- Runs inside a housing and moves a liquid handler's probe up and down.
- Datum: centre of the rail block's front face, which has M3 threads, 3 deep, 15 apart across and 10 in height. The block runs on a miniature 9 rail, and is 20 wide and 28.9 high.
- 8 mm lead screw: 15.5 right, 8.5 forward. Its nut hangs below: flange 22 x 11, M3 holes 16 apart, 10.2 barrel from 1.5 above to 13.5 below its seat.
- Probe's mounting block: 1 right, 32 forward, from 44 below to 17 above; M3 screws 12 below and 11 above.
- Stop plates: 238.5 apart, front edges 26 forward. Stroke 175; lowest datum 44 above the lower plate.
- A 4 mm cross pin shortens the stroke to 125 (28.5 forward, 244.5 above the lower plate) or 56 (24.8 forward, 121.5 above).
- Inner walls: 11 left, 34 right, 33 forward.
- Loads: 44 N upward, 50.5 forward; 93 N on stops.
- 400 a year.

One piece has to join rail block, nut and probe, and meet four different stops. I mill it from 6061: the rib from the front, the blade's back from behind, the nut seat from below. It is anodised.

- The body, 37.5 x 22.5 x 41 mm, covers the rail block and the nut's flange. Piercing tips it with 44 x 42 = 1,850 N mm about the screw, which the rail block takes.
- The nut has 0.25 mm a side in its seat, to settle before it is tightened.
- A 7 mm rib in front carries the mounting block. It reaches 20 mm below the body and meets the lower plate before the nut can.
- Its shoulder stands 2.5 mm above the body and meets the upper plate.
- From it a 5 mm blade rises 54 mm, 1 mm in front of that plate. The upper pin stops the blade. The lower pin passes 0.2 mm behind it and stops the shoulder.

The part in build123d (millimetres):

```python
"""Z carriage. Z is up and the front looks toward -Y; the brief's datum lies at (-1, 36, 259)."""

from collections import namedtuple
from build123d import *

LEFT, RIGHT, FRONT, REAR, DOWN, UP = (Vector(v) for v in ((-1, 0, 0), (1, 0, 0), (0, -1, 0), (0, 1, 0), (0, 0, -1), (0, 0, 1)))
HANGING = (Align.CENTER, Align.CENTER, Align.MAX)
CUT = Mode.SUBTRACT
PITCH = {3: 0.5, 4: 0.7, 5: 0.8, 6: 1, 6.35: 0.907, 12: 1.5}
CORE = {3: 2.5, 4: 3.3, 5: 4.2, 6: 5, 6.35: 5.5, 12: 10.5}
CLEARANCE = {3: 3.4, 4: 4.5, 5: 5.5}
COUNTERBORE = {3: 6.2, 4: 7.8}
CAP_HEAD = {3: 5.5, 4: 7, 5: 8.5}
SHEET = 1.52
BASE_W, BASE_D, BASE_H, BASE_T = 584, 536, 40, 2.66
FOOT_H = 12
FOOT_SEAT = 3.4
FEET = [(x, y) for x in (-273, 273) for y in (-220, 220)]
BASE = Pos(BASE_W / 2, BASE_D / 2, FOOT_H + BASE_H)
HOUSING = Pos(BASE_W / 2, 384, 330)
DEPTH = 142
BOTTOM = -126
INSIDE, UPRIGHT_T, LAND = 269, 19, 4
HALF_SPAN = INSIDE - LAND
DECK = BASE.position.Z - HOUSING.position.Z
SLOT_BOTTOM = -33
WEB = 89
WEB_T = 8
TROUGH = -8
SHELF, SHELF_FRONT = -43, 14
BEAM_BOTTOM, BEAM_REAR = SHELF - WEB_T, DEPTH - SHEET
X_AXIS, X_MOTOR_AT, X_BLOCK_T, X_RAIL_AT, X_SENSOR_AT = 54, -210, 12, 38, (-162, 22)
RAIL_SEAT = 0.5
X_SEAT = WEB + RAIL_SEAT
LOOP_Y = 117
CHAIN_AT = 25
BOARD_T = 1.6
DISPLAY_AT = (-230, -55)
DISPLAY_LIFT = 5
DISPLAY_HOLES = [(-28, 15), (28, 15)]
CONTROLLER_AT = (-120, 98)
CONTROLLER_LIFT = 10
CONTROLLER_HOLES = [(x, y) for x in (-75, 75) for y in (-36, 33)]
Z_CLIP_AT = (18, 29)
POWER_CLIP_AT = (90, 112)
Rail = namedtuple("Rail", "name length width height waist pitch hole head sink top gap block_w block_l steel_l along across m deep")
X_RAIL = Rail("15, standard", 450, 15, 15, 11, 60, 4.5, 7.5, 5.3, 28, 4.3, 34, 61.4, 39.4, 26, 26, 4, 5)
Y_RAIL = Rail("miniature 12, long", 350, 12, 8, 10, 25, 3.5, 6, 4.5, 13, 3, 27, 45.4, 32.4, 20, 20, 3, 3.5)
Z_RAIL = Rail("miniature 9, standard", 220, 9, 6.5, 7.4, 20, 3.5, 6, 3.5, 10, 2, 20, 28.9, 18.9, 10, 15, 3, 3)
Motor = namedtuple("Motor", "nema side length pitch lead screw torque amps cogging")  # cogging: N mm that the rotor's magnet holds without current
X_MOTOR = Motor(17, 42.3, 48, 31, 20, 481, 0.55, 2, 26)
Y_MOTOR = Motor(17, 42.3, 34, 31, 20, 394, 0.26, 1.3, 16)
Z_MOTOR = Motor(14, 35.2, 34, 26, 8, 253, 0.18, 0.8, 10)
LEAD_HOLE = 9
NUT_PITCH = 16
NUT_FLANGE = 3.5
NUT_SEAT = 10.7
SENSOR_T = 7
SENSOR_PITCH = 16
SENSOR_LIFT = 5
CHAIN_OUTSIDE = (24, 15)
CHAIN_INSIDE = (15, 10)
CHAIN_R = 28
CHAIN_PITCH = 20
CHAIN_H, CHAIN_WALL = 2 * CHAIN_R + CHAIN_OUTSIDE[1], (CHAIN_OUTSIDE[1] - CHAIN_INSIDE[1]) / 2
Z_TRAVEL = 125
ARM_X, ARM_Y = 220.5, 3
ARM = HOUSING * Pos(ARM_X, ARM_Y, 0)
ARM_L = 384
ARM_H = 61
ARM_WALL = 8
ARM_LEFT = -27.5
ARM_WEB, ARM_ROOM = ARM_LEFT + ARM_WALL, ARM_H / 2 - ARM_WALL
Y_SEAT = ARM_WEB - RAIL_SEAT
FLANGE_LEFT = -45.5
FLANGE_RIGHT = 33
FLANGE_T = 8
CARRIAGE_BACK = X_SEAT - X_RAIL.top - ARM_Y
Y_RAIL_AT = -179
Y_BLOCK_AT = -31.5
Y_SENSOR_AT = (-42, 18.4)
LOOP_ARM_X = -34.5
LOOP_ARM_TOP = TROUGH + CHAIN_H + SHEET
SLIDE = ARM * Pos(0, Y_BLOCK_AT, 0)
SLIDE_BACK, SLIDE_FRONT, SLIDE_H = Y_SEAT + Y_RAIL.top, -30.5, 42
DOVETAIL_ROOT = 16.5
DOVETAIL_HALF = 6
DOVETAIL_H = 3
JAW_FRONT = -22
CLAMP_X = 10
RAISE, LOWER = 30, 5  # the lowest setting keeps the foot above the rinse station and the probe off the tray
LOWEST = 80  # with the stop in its spare hole, for the shorter probes and rinse stations; the foot still clears the upright
Z_LEFT = -15
Z_SIDE = 51
Z_L = 389
Z_WALL = 3
Z_BACK = 46
Z_RIGHT, Z_CLAMP = Z_LEFT + Z_SIDE, 81
Z_ARM = SLIDE * Pos(DOVETAIL_ROOT - Z_LEFT, -Z_SIDE / 2, -Z_CLAMP)
Z_PORTS = [(-11, 4), (32, 4), (32, 47)]
Z_SCREW_AT, Z_RAIL_AT, Z_BLOCK_AT = (14.5, 27.5), (-1, 218), 259
TUBE_CLIP_AT = (28, 290)
PLATE_T = 8
MOTOR_PLATE = 328.5
Z_CAP_T = 4
RIB_HALF, RIB_FRONT, RIB_BACK, BLADE_BACK = 3.5, 4, 13.5, 9
RIB_BOTTOM, BODY_BOTTOM, BODY_TOP, SHOULDER, BLADE_TOP = 215, 235, 276, 278.5, 332.5
PIN_D = 4
PIN_PARK = (-8, 22)
MOUNT_FRONT = -9
Z_FOOT_T = 5
GUIDE_T = 4
TRAY = BASE * Pos(76, -94, 0)
STUD_SHOULDER = 4
LOCATOR_T = 2.28
LOCATOR_Z = SHEET + STUD_SHOULDER
LOCATOR_TOP = LOCATOR_Z + LOCATOR_T
BOTTLE_AT = (-13, 131)
BOTTLE_BAY = 80
DIVIDERS = [BOTTLE_AT[0] + k * BOTTLE_BAY for k in (-1, 0, 1)]
RINSE_AT = (-188, 123)
POST_PITCH = 17.5
DRAIN_AT = (RINSE_AT[0], RINSE_AT[1] + POST_PITCH)


def square(a, b):
    return [(u, v) for u in (-a / 2, a / 2) for v in (-b / 2, b / 2)]


def row(rail):
    count = int((rail.length - 10) // rail.pitch) + 1
    return [(k - (count - 1) / 2) * rail.pitch for k in range(count)]


Screws = namedtuple("Screws", "frame kind m length grip way points")
CAP, BUTTON, SUNK = "ISO4762", "ISO7380", "ISO10642"
BEAM_PORTS = [(22, -47), (73, -47), (WEB + WEB_T / 2, -24), (WEB + WEB_T / 2, 30)]
NUT_HOLES, SENSOR_HOLES = (-NUT_PITCH / 2, NUT_PITCH / 2), (-SENSOR_PITCH / 2, SENSOR_PITCH / 2)
PLATE_LEVELS = (RIB_BOTTOM - Z_TRAVEL - PLATE_T / 2, MOTOR_PLATE + PLATE_T / 2)
HEIGHT_STOPS = [(Z_LEFT - DOVETAIL_H, Z_SIDE / 2, Z_CLAMP + s * (SLIDE_H / 2 + CAP_HEAD[4] / 2 + way)) for s, way in ((-1, RAISE), (1, LOWER), (1, LOWEST))]
CHAIN_HOLES = (-15.3, 15.3)
CLIP_T, CLIP_REACH = 2.4, 11
SCREWS = {
    "Foot screw": Screws(BASE, CAP, 5, 12, FOOT_SEAT, DOWN, [(x, y, -BASE_H) for x, y in FEET]),
    "Upright screw": Screws(HOUSING, CAP, 5, 16, BASE_T, DOWN, [(s * (INSIDE + UPRIGHT_T / 2), y, DECK) for s in (-1, 1) for y in (4, 66, 128)]),
    "Left beam screw": Screws(HOUSING, SUNK, 4, 35, UPRIGHT_T + LAND, LEFT, [(-HALF_SPAN, y, z) for y, z in BEAM_PORTS]),
    "Right beam screw": Screws(HOUSING, SUNK, 4, 35, UPRIGHT_T + LAND, RIGHT, [(HALF_SPAN, y, z) for y, z in BEAM_PORTS]),
    "X rail screw": Screws(HOUSING, CAP, 4, 16, X_RAIL.height - X_RAIL.sink, FRONT, [(X_RAIL_AT + x, X_SEAT, 0) for x in row(X_RAIL)]),
    "X sensor screw": Screws(HOUSING, CAP, 3, 16, SENSOR_LIFT + SENSOR_T, FRONT, [(X_SENSOR_AT[0] + x, WEB, X_SENSOR_AT[1]) for x in SENSOR_HOLES]),
    "Motor block screw": Screws(HOUSING, CAP, 4, 16, WEB_T, DOWN, [(X_MOTOR_AT + X_BLOCK_T / 2, X_AXIS + y, SHELF) for y in (-14, 14)]),
    "X motor screw": Screws(HOUSING, CAP, 3, 12, 8, RIGHT, [(X_MOTOR_AT, X_AXIS + y, z) for y, z in square(X_MOTOR.pitch, X_MOTOR.pitch)]),
    "Upper cover screw": Screws(HOUSING, BUTTON, 4, 6, SHEET, REAR, [(x, BEAM_REAR, Z_CLIP_AT[1]) for x in (-240, -100, 130, 240)]),
    "Z clip screw": Screws(HOUSING, BUTTON, 4, 8, SHEET + CLIP_T, REAR, [(Z_CLIP_AT[0] - CLIP_REACH, BEAM_REAR, Z_CLIP_AT[1])]),
    "Panel screw": Screws(HOUSING, BUTTON, 4, 6, SHEET, REAR, [(x, BEAM_REAR, z) for x in (-240, 240) for z in (4, -38)]),
    "Lower cover screw": Screws(HOUSING, BUTTON, 3, 6, SHEET, DOWN, [(x, DEPTH - 13, BOTTOM + SHEET) for x in (-240, 0, 240)]),
    "Ledge screw": Screws(HOUSING, BUTTON, 3, 6, SHEET, UP, [(x, SHELF_FRONT + WEB_T / 2, SLOT_BOTTOM - SHEET) for x in (-120, 0, 120)]),
    "Fixed chain screw": Screws(HOUSING, CAP, 3, 6, CHAIN_WALL, UP, [(CHAIN_AT - CHAIN_PITCH / 2, LOOP_Y + y, TROUGH) for y in CHAIN_HOLES]),
    "Power clip screw": Screws(HOUSING, BUTTON, 4, 8, CLIP_T, DOWN, [(POWER_CLIP_AT[0], POWER_CLIP_AT[1] + CLIP_REACH, BEAM_BOTTOM)]),
    "Controller screw": Screws(HOUSING, CAP, 3, 6, BOARD_T, DOWN, [(CONTROLLER_AT[0] - x, CONTROLLER_AT[1] + y, BEAM_BOTTOM - CONTROLLER_LIFT) for x, y in CONTROLLER_HOLES]),
    "Display screw": Screws(HOUSING, BUTTON, 3, 5, BOARD_T, FRONT, [(DISPLAY_AT[0] + x, SHELF_FRONT - DISPLAY_LIFT, DISPLAY_AT[1] + z) for x, z in DISPLAY_HOLES]),
    "X block screw": Screws(ARM, CAP, 4, 12, 7.5, FRONT, [(x, CARRIAGE_BACK, z) for x, z in square(X_RAIL.along, X_RAIL.across)]),
    "X nut screw": Screws(ARM, CAP, 3, 10, NUT_FLANGE, LEFT, [(FLANGE_LEFT, X_AXIS - ARM_Y, z) for z in NUT_HOLES]),
    "Loop arm screw": Screws(ARM, BUTTON, 3, 8, SHEET, UP, [(LOOP_ARM_X, y, ARM_H / 2) for y in (22, 34)]),
    "Moving chain screw": Screws(ARM, CAP, 3, 6, CHAIN_WALL, DOWN, [(LOOP_ARM_X, LOOP_Y - ARM_Y + y, LOOP_ARM_TOP - SHEET) for y in CHAIN_HOLES]),
    "Flange screw": Screws(ARM, CAP, 4, 12, 3.8, FRONT, [(x, FLANGE_T, z) for x in (FLANGE_LEFT + 9, FLANGE_RIGHT - 5.5) for z in (-25, 25)]),
    "Y motor screw": Screws(ARM, CAP, 3, 8, 4, FRONT, [(x, FLANGE_T, z) for x, z in square(Y_MOTOR.pitch, Y_MOTOR.pitch)]),
    "Arm screw": Screws(ARM, CAP, 4, 20, FLANGE_T, REAR, [(x, 0, s * (ARM_H - ARM_WALL) / 2) for x in (-17, 3.5) for s in (-1, 1)]),
    "Y rail screw": Screws(ARM, CAP, 3, 8, Y_RAIL.height - Y_RAIL.sink, RIGHT, [(Y_SEAT, Y_RAIL_AT + y, 0) for y in row(Y_RAIL)]),
    "Y sensor screw": Screws(ARM, CAP, 3, 10, SENSOR_T, RIGHT, [(ARM_WEB, Y_SENSOR_AT[0] + y, Y_SENSOR_AT[1]) for y in SENSOR_HOLES]),
    "End cap screw": Screws(ARM, SUNK, 3, 16, ARM_WALL, DOWN, [(-1, y - ARM_L, -ARM_ROOM) for y in (10, 21)]),
    "Y block screw": Screws(SLIDE, CAP, 3, 8, 5, RIGHT, [(SLIDE_BACK, y, z) for y, z in square(Y_RAIL.along, Y_RAIL.across)]),
    "Y nut screw": Screws(SLIDE, CAP, 3, 10, NUT_FLANGE, FRONT, [(0, SLIDE_FRONT, z) for z in NUT_HOLES]),
    "Clamp screw": Screws(SLIDE, CAP, 4, 25, -DOVETAIL_HALF - JAW_FRONT, FRONT, [(CLAMP_X, -DOVETAIL_HALF, 0)]),
    # These two keep the loosened Z arm from sliding out of its clamp
    "Height stop screw": Screws(Z_ARM, CAP, 4, 6, 0, LEFT, HEIGHT_STOPS[:2]),
    "Z rail screw": Screws(Z_ARM, CAP, 3, 8, Z_RAIL.height - Z_RAIL.sink, FRONT, [(Z_RAIL_AT[0], Z_BACK, Z_RAIL_AT[1] + z) for z in row(Z_RAIL)]),
    "Z block screw": Screws(Z_ARM, CAP, 3, 25, Z_BACK - Z_RAIL.top - RIB_BACK, FRONT, [(Z_RAIL_AT[0] + x, Z_BACK - Z_RAIL.top, Z_BLOCK_AT + z) for x, z in square(Z_RAIL.across, Z_RAIL.along)]),
    "Z nut screw": Screws(Z_ARM, CAP, 3, 10, NUT_FLANGE, DOWN, [(Z_SCREW_AT[0] + x, Z_SCREW_AT[1], BODY_BOTTOM) for x in NUT_HOLES]),
    "Z motor screw": Screws(Z_ARM, CAP, 3, 8, 4.5, DOWN, [(Z_SCREW_AT[0] + x, Z_SCREW_AT[1] + y, MOTOR_PLATE + PLATE_T) for x, y in square(Z_MOTOR.pitch, Z_MOTOR.pitch)]),
    "Plate side screw": Screws(Z_ARM, SUNK, 3, 8, Z_WALL, RIGHT, [(Z_RIGHT - Z_WALL, Z_SCREW_AT[1] + y, z) for z in PLATE_LEVELS for y in (-7, 7)]),
    "Plate rear screw": Screws(Z_ARM, SUNK, 3, 10, Z_SIDE - Z_BACK, REAR, [(-5, Z_BACK, z) for z in PLATE_LEVELS]),
    "Stop pin": Screws(Z_ARM, CAP, PIN_D, 50, 0, UP, [(*PIN_PARK, Z_L + Z_CAP_T)]),
    "Tube clip screw": Screws(Z_ARM, BUTTON, 3, 6, CLIP_T, RIGHT, [(Z_RIGHT, TUBE_CLIP_AT[0], TUBE_CLIP_AT[1] - CLIP_REACH)]),
    "Z cap screw": Screws(Z_ARM, SUNK, 3, 10, Z_CAP_T, UP, [(x, y, Z_L) for x, y in Z_PORTS]),
    "Z foot screw": Screws(Z_ARM, SUNK, 3, 12, Z_FOOT_T, DOWN, [(x, y, 0) for x, y in Z_PORTS]),
    "Guide foot screw": Screws(Z_ARM, SUNK, 3, 8, GUIDE_T, DOWN, [(x, y, -Z_FOOT_T) for x, y in ((-11, -7), (10, -21), (16, -4.5), (31, -4.5))]),
    "Mount screw": Screws(Z_ARM, CAP, 3, 16, 9.5, FRONT, [(0, RIB_FRONT, z) for z in (247, 270)]),
    "Holder screw": Screws(Z_ARM, CAP, 4, 30, 21.5, DOWN, [(0, MOUNT_FRONT / 2, RIB_BOTTOM)]),
    "Divider screw": Screws(TRAY, BUTTON, 3, 8, 2 * SHEET, UP, [(x + 9, BOTTLE_AT[1] + y, LOCATOR_TOP) for x in DIVIDERS for y in (-24, 24)]),
    "Post screw": Screws(TRAY, BUTTON, 5, 25, LOCATOR_T, DOWN, [(x, y, LOCATOR_TOP) for x, y in (RINSE_AT, DRAIN_AT)]),
}


def block(x, y, z, mode=Mode.ADD):
    with Locations((min(x), min(y), min(z))):
        Box(*(abs(b - a) for a, b in (x, y, z)), align=Align.MIN, mode=mode)


def drill(way, points, d, depth):
    """Holes into a face that looks along way."""
    with Locations(*[Plane(p, z_dir=way) for p in points]):
        Cylinder(d / 2, depth, align=HANGING, mode=CUT)


def thread(way, points, m, depth):
    drill(way, points, m, depth)
    drill(way, points, CORE[m], depth + 2 * PITCH[m])


def seats(name, lift=0, frame=None):
    """A set of screws' points, moved toward the heads, in their own frame or another."""
    s = SCREWS[name]
    shift = s.frame.position - (frame or s.frame).position
    return [Vector(p) + shift + s.way * lift for p in s.points]


def tap(name, through=0, frame=None):
    s = SCREWS[name]
    thread(s.way, seats(name, 0, frame), s.m, through or s.length - s.grip + 1.5 * PITCH[s.m])


def clear(name, sink=0, frame=None):
    """Clearance holes, countersunk or counterbored for the heads."""
    s = SCREWS[name]
    drill(s.way, seats(name, s.grip, frame), CLEARANCE[s.m], s.grip)
    if sink:
        drill(s.way, seats(name, s.grip + sink, frame), COUNTERBORE[s.m], sink)
    if s.kind == SUNK:
        with Locations(*[Plane(p, z_dir=s.way) for p in seats(name, s.grip, frame)]):
            Cone(0, 1.12 * s.m, 1.12 * s.m, align=HANGING, mode=CUT)


def nut_seat(way, at, length, depth=2):
    drill(way, [at], LEAD_HOLE, length)
    drill(way, [at], NUT_SEAT, depth)


with BuildPart() as carriage:
    block((-11.5, 26), (RIB_BACK, Z_BACK - Z_RAIL.top), (BODY_BOTTOM, BODY_TOP))
    block((-RIB_HALF, RIB_HALF), (RIB_FRONT, RIB_BACK), (RIB_BOTTOM, SHOULDER))
    block((-RIB_HALF, RIB_HALF), (RIB_FRONT, BLADE_BACK), (SHOULDER, BLADE_TOP))
    nut_seat(DOWN, (*Z_SCREW_AT, BODY_BOTTOM), BODY_TOP - BODY_BOTTOM)
    clear("Z block screw")
    tap("Z nut screw")
    tap("Mount screw")

result = carriage.part
```
